Rain must not get in where a 38 mm motor is screwed to the face of an actuator's gearbox. Both faces are flat, the gearbox's out to 18.9 mm from the motor's axis (18.2 mm at the top, where a 1.2 mm blend begins) and the motor's to 18.6 mm, and two M3 screws draw them to 0.4 mm apart.

Through the joint pass a 12.96 mm pilot on the axis, the screws at 12.5 mm radius (135° and 315°), and a 5.2 mm rubber sleeve for the leads at 12.1 mm radius (235°). The motor's own two tie screws sit in M3 holes tapped right through to its face, at 14.5 mm radius (90° and 270°), and end 1.6 mm short of it. All of these openings lead into the sealed inside. The joint sees −20 to +45 °C and some grease, to IP54. Make 20,000 a year.

Every opening in this joint leads inside, so only the outer edge has to seal, and a full-face disc does that without a groove in either casting. It is cut from 0.5 mm NBR sheet on a steel-rule die and squeezed by 0.1 mm.

The disc is 37.4 mm across, which covers the motor's flat and ends just inside the gearbox's rounded edge. At the top it rides about 0.1 mm up the blend, which the rubber takes up. Its 13 mm centre hole fits round the pilot, the screw holes are 3.4 mm, and the 5 mm lead hole grips the rubber sleeve slightly. The disc has no holes at the tie screws and covers theirs. The narrowest sealing band lies outside them, out to the end of the motor's flat, and is 18.6 − 16.0 = 2.6 mm wide. Two screws do not press a thin sheet quite evenly, so the joint still needs a spray test.

CAD program (build123d, mm):

```python
"""Motor gasket."""

import math
from build123d import *

CUT = Mode.SUBTRACT
CENTRE = [(0, 0)]


def polar(radius, angle, about=(0, 0)):
    return about[0] + radius * math.cos(math.radians(angle)), about[1] + radius * math.sin(math.radians(angle))


M3_CLEAR = 3.4
MOTOR_D = 38
SEAM_CHAMFER = 0.3
MOTOR_GASKET = 0.5
PILOT_D = 13
MOUNTS = [polar(12.5, 135), polar(12.5, 315)]
LEAD_HOLE_AT, LEAD_HOLE_D = polar(12.1, 235), 5


def discs(d, at=CENTRE):
    with BuildSketch() as sketch:
        with Locations(*at):
            Circle(d / 2)
    return sketch.sketch


with BuildPart() as part:
    with BuildSketch():
        Circle(MOTOR_D / 2 - SEAM_CHAMFER)
        Circle(PILOT_D / 2, mode=CUT)
        add(discs(M3_CLEAR, MOUNTS) + discs(LEAD_HOLE_D, [LEAD_HOLE_AT]), mode=CUT)
    extrude(amount=MOTOR_GASKET)

result = part.part
```
